Posts hold the two decks of a small aircraft apart, and its plastic covers hang on them.

1. The decks' inner faces are 30 mm apart. The post fills that gap.
2. An M3 screw enters each end on the axis, 4.8 to 5.5 mm deep.
3. Plastic lugs are pressed over some posts from the end. Their bores will follow the post's diameter, which may be up to 6 mm.
4. Load: a battery presses on the upper deck with 46 N. Assume that one post takes it all.
5. Outdoor use, with damp grass.
6. 8,000 a year are needed.

Thread and length are given, so the choice is diameter and metal. I turn it from 5 mm 6061-T6 bar: that leaves 1 mm of wall round an M3 thread. With 46 N on the threaded section of 12.6 mm2 the stress is under 4 MPa, so the load doesn't size it.

A 2.5 mm tap drill runs right through, and each end is tapped 7 mm deep. The longest screw then stops 1.5 mm before the thread ends and can't jam. The through hole also lets the anodising bath drain, which a blind hole would hold back. Black anodising guards against damp.

A 0.3 mm chamfer at both ends leads the post into the pressed lugs without shaving them.

The part in CadQuery (millimetres):

```python
"""Long standoff."""

import cadquery as cq

DECK_GAP = 30
POST_D, POST_THREAD, POST_EDGE, TAP_DRILL = 5, 7, 0.3, 2.5

length = DECK_GAP

post = (
    cq.Workplane("XY")
    .circle(POST_D / 2)
    .extrude(length)
    .faces("<Z or >Z")
    .edges()
    .chamfer(POST_EDGE)
    .faces(">Z")
    .workplane()
    .hole(TAP_DRILL)
)
post = post.faces("<Z").workplane().hole(3, POST_THREAD)  # M3
post = post.faces(">Z").workplane().hole(3, POST_THREAD)

result = post
```
